- The outer half of an insulator that takes a 400 V, 722 A copper stem out of a transformer tank. It must keep oil in at 28 kPa and bear damp air from −25 to 40 °C.
- Datum: the outer face of the tank's 3 mm steel plate.
- Plate hole: 56 mm. The next insulators stand 90 mm away on centres.
- Plate gasket: 54 mm inside, 70 mm outside, 4 mm thick, squeezed to 3.2 mm.
- Inner half: a socket 56 mm across, from 6.2 to 17 mm behind the datum.
- Stem: 30 mm across. Its 50 mm collar has its face 48.2 mm out and presses on a gasket squeezed to 3.2 mm.
- The stem's nut pulls both halves together. Flexible conductors keep side loads off.
- 1,200 a year.

Clamped between two gaskets, this part works in compression, which suits porcelain. Glazed porcelain also stands weather and hot oil.

- **Height:** 45 mm, which meets the stem's gasket.
- **Spigot:** 54 mm across and 15 mm deep. It centres the part in the plate and enters the inner half by 8.8 mm. Leakage from the stem must then creep 11 mm across its end and 12 mm up its side to reach the plate.
- **Play:** fired ware may vary by some 1.5 %, or 0.8 mm on the spigot. So the spigot has 2 mm of play in its hole, and the 32 mm bore is 2 mm wider than the stem.
- **Gasket seat:** a recess 70 mm across and 2 mm deep keeps the rubber from creeping outward. Its rim stays 1.2 mm off the steel.
- **Body:** 80 mm across, so 10 mm stays free between neighbours. A groove of 8 mm radius adds 9 mm of creepage and leaves a 16 mm wall.

The model, in build123d:

```python
"""Outer porcelain."""

from functools import cache
from build123d import *

LV_HOLE = 56
GASKET_T = 3.2
PORCELAIN_D = 80
PORCELAIN_BORE = 32
PORCELAIN_OUT = 45
SPIGOT_L = 15
GASKET_SEAT_D, GASKET_SEAT_RIM = 70, 2


def profile(*points):
    """Half section (radius, z) of a round piece."""
    with BuildSketch(Plane.XZ) as section:
        Polygon(*points, align=None)
    return section.sketch


@cache
def make_outer_porcelain():
    r, bore, spigot, rim = PORCELAIN_D / 2, PORCELAIN_BORE / 2, LV_HOLE / 2 - 1, GASKET_T - GASKET_SEAT_RIM
    with BuildPart() as part:
        seat = [(spigot, GASKET_T), (GASKET_SEAT_D / 2, GASKET_T), (GASKET_SEAT_D / 2, rim), (r, rim)]
        revolve(profile((bore, -SPIGOT_L), (spigot, -SPIGOT_L), *seat, (r, PORCELAIN_OUT), (bore, PORCELAIN_OUT)), Axis.Z)
        fillet(part.edges().group_by(Axis.Z)[-1].sort_by(SortBy.RADIUS)[-1], 6)
        with Locations((0, 0, PORCELAIN_OUT / 2)):  # lengthens the creepage
            Torus(r, 8, mode=Mode.SUBTRACT)
    return part.part


result = make_outer_porcelain()
```
